Two video antennas stand at the back of a small quadcopter, and this part holds them. Origin: the craft's centre on the ground, y toward the tail.
- Antennas: 3.0 mm stems with caps, about 50 mm long, 2.1 g each. The stems end at (±6.1, 27.2, 47), rise at about 38 degrees toward the tail and splay 15 degrees outward. A 1.1 mm feed leaves each stem's end.
- Cage posts at (±11.6, 22.9), 4.2 mm thick at the foot and slightly thicker above, between a tray at z 42.4 and a roof at z 53.6.
- Feed sockets in the video unit at (±4.6, 19.3, 44.5).
- Damper heads at (±8.6, 28.8), of soft silicone: 5.2 mm across up to z 42.65, then coned to 3.5 mm at z 43.3.

In flight the antennas feel up to about 4.6 g. In a crash they must give way and spring back. They should push in by hand. 20,000 a year.

"Give way and spring back" asks for an elastomer, so I mould the mount in TPU, both sockets in one piece.

Each socket is joined to a sleeve that slips over a cage post. The sleeve fills the 11.2 mm between tray and roof, so the mount is trapped when the cage closes and needs no screws of its own. A low 1.4 mm web ties the two sides together.

The bore is 2.8 mm for a 3.0 mm stem, which grips over 9 mm. A slanting closed bore would need slides. Instead three cradles hold the stem from below and two bridges from above, in turn, so a plain two-part mould can form it. The stem stops on a step, where a 1.4 mm groove leads the feed forward.

The underside rises with the antennas to clear the dampers' coned heads. The gap is only about 0.05 mm, but a touch does no harm: both are soft, and both sit on the tray. In flight the load is small: 2.1 g at about 4.6 g and 40 mm is some 3.8 N·mm.

The part in CadQuery (millimetres):

```python
"""Antenna mount. Each socket is one block with a sleeve, which fills the height between tray and roof on one of the cage's posts."""

from math import cos, radians, sin, tan
import cadquery as cq

DRAFT = 1.0
STRAP_T = 1.0
BATTERY_H = 16.5
PAD_T = 1.0
DUCT_Z = STRAP_T + BATTERY_H + PAD_T
DUCT_H = 5.5
DECK_Z = DUCT_Z + DUCT_H
PYLON = [(22.6, 33.5, 5.5, 2.2), (25.0, 30.4, 5.2, 2.5), (27.5, 27.7, 5.0, 2.7), (31.0, 26.0, 4.8, 2.8), (35.2, 25.2, 4.6, 2.8)]  # only the last row's first figure counts here: the height of the underside of the craft's plate, which carries the tray on its dampers
PLATE_Z, PLATE_T = PYLON[-1][0], 2.0
PLATE_TOP = PLATE_Z + PLATE_T
BALL_H = 4.0
REAR_POST = (11.6, 22.9)
TRAY_T = 1.2
TRAY_DECK = PLATE_TOP + BALL_H
SEAM_Z = TRAY_DECK + TRAY_T
VIDEO_W = 33.5
ROOF_Z = 53.6
POST_D = 4.2
CHEEK_DRAFT = 0.6
ANTENNA_ROOT, ANTENNA_RAKE, ANTENNA_SPLAY = (6.1, 27.2, 47.0), 38, 15
SOCKET_W, SOCKET_H, SOCKET_L, SOCKET_BORE, FEED_GROOVE, SOCKET_Y = 6.0, 7.0, 9.0, 2.8, 1.4, 24.4  # the stem stops on the step to the feed's groove
SOCKET_BANDS = [-0.9, 0.9, 3.0, 4.6, 6.4, 9.0]  # level distances from the stem's end: three cradles under it and two bridges over it, which a plain mould forms
SOCKET_MOUTH, SLEEVE_D, GUSSET_Z, MOUNT_WEB = 3.4, 6.5, 51.0, 1.4
GUSSET = [(7.0, SOCKET_Y), (10.0, 21.4), (13.8, 24.8), (10.0, 31.4), (7.6, 31.4)]
MOUNT_KNEE = ANTENNA_ROOT[1] - (ANTENNA_ROOT[2] - SOCKET_H / 2 - SEAM_Z) / tan(radians(ANTENNA_RAKE))


def both_halves(half):
    """The corners of an outline that is symmetric about x = 0."""
    return [*half, *[(-x, y) for x, y in reversed(half)]]


def lean(height, angle=DRAFT):
    return height * tan(radians(angle))


def antenna_axis():
    """The root and the direction of the +x antenna."""
    rake, splay = radians(ANTENNA_RAKE), radians(ANTENNA_SPLAY)
    return cq.Vector(*ANTENNA_ROOT), cq.Vector(sin(splay), cos(splay) * cos(rake), cos(splay) * sin(rake))


def mount_underside():
    """As (y, z): level on the tray, then rising with the antennas over the rear dampers."""
    return [(0, SEAM_Z), (MOUNT_KNEE, SEAM_Z), (MOUNT_KNEE + 30, SEAM_Z + lean(30, ANTENNA_RAKE))]


def along_socket(half_section, start, end):
    """An upright section (across, above the axis), drawn along the +x antenna between two level distances from the stem's end."""
    root, direction = antenna_axis()
    ahead = cq.Vector(direction.x, direction.y, 0)
    way = direction * (1 / ahead.Length)
    plane = cq.Plane(root + way * start, cq.Vector(0, 0, 1).cross(ahead), ahead)
    section = cq.Workplane(plane).polyline(both_halves(half_section)).close().val()
    return cq.Solid.extrudeLinear(section, [], way * (end - start))


(root, direction), (root_x, root_y, root_z), tall = antenna_axis(), ANTENNA_ROOT, ROOF_Z - SEAM_Z
half, foot = SOCKET_W / 2, SOCKET_W / 2 + lean(SOCKET_H / 2, 3)
mouth = root + direction * SOCKET_L

outline = (
    cq.Workplane(cq.Plane(root - direction * SOCKET_L, cq.Vector(1, 0, 0), cq.Vector(0, -1, 0)))
    .polyline([(-half, 0), (-foot, -SOCKET_H / 2), (foot, -SOCKET_H / 2), (half, 0)])
    .ellipseArc(half, SOCKET_H / 2, 0, 180)
    .close()
    .val()
)
mount = cq.Workplane(obj=cq.Solid.extrudeLinear(outline, [], direction * (3 * SOCKET_L)))

# Trim the block at its mouth and at its rear
mount = mount.cut(cq.Workplane(cq.Plane(mouth, None, direction)).rect(80, 80).extrude(40))
rear = cq.Plane(cq.Vector(0, SOCKET_Y, SEAM_Z), cq.Vector(1, 0, 0), cq.Vector(0, -1, lean(1, 3)))
mount = mount.cut(cq.Workplane(rear).rect(80, 80).extrude(40))

mount = mount.union(
    cq.Workplane("XY", origin=(0, 0, SEAM_Z)).polyline(GUSSET).close().extrude(GUSSET_Z - SEAM_Z, taper=DRAFT)
)

# A low web ties the two sockets together
web = [(root_y - MOUNT_WEB / 2, SEAM_Z), (root_y + MOUNT_WEB / 2, SEAM_Z), (root_y + MOUNT_WEB / 2 - 0.1, root_z + 1), (root_y - MOUNT_WEB / 2 + 0.1, root_z + 1)]
mount = mount.union(cq.Workplane("YZ").polyline(web).close().extrude(root_x))

post = cq.Vector(*REAR_POST, SEAM_Z)
mount = mount.union(cq.Solid.makeCone(SLEEVE_D / 2 + lean(tall), SLEEVE_D / 2, tall, post))
mount = mount.cut(cq.Solid.makeCone(POST_D / 2, POST_D / 2 + lean(tall, CHEEK_DRAFT), tall, post))

mount = mount.cut(
    cq.Workplane("YZ")
    .polyline([*mount_underside(), (MOUNT_KNEE + 30, DECK_Z), (0, DECK_Z)])
    .close()
    .extrude(VIDEO_W, both=True)
)

# The stem's bore, opened upward over each cradle and downward under each bridge, and the groove for the feed
mount = mount.cut(cq.Solid.makeCylinder(SOCKET_BORE / 2, SOCKET_L, root, direction))
mount = mount.cut(cq.Solid.makeCone(SOCKET_BORE / 2, SOCKET_MOUTH / 2, 0.4, mouth - direction * 0.4, direction))
for k, band in enumerate(zip(SOCKET_BANDS, SOCKET_BANDS[1:])):
    mount = mount.cut(along_socket([(SOCKET_BORE / 2 - 0.1, 0), (SOCKET_BORE / 2 + 0.1, (-1) ** k * SOCKET_H)], *band))
mount = mount.cut(along_socket([(FEED_GROOVE / 2, -FEED_GROOVE / 2), (FEED_GROOVE / 2 + 0.2, SOCKET_H)], -SOCKET_L, 1))

result = mount.mirror("YZ", union=True)
```
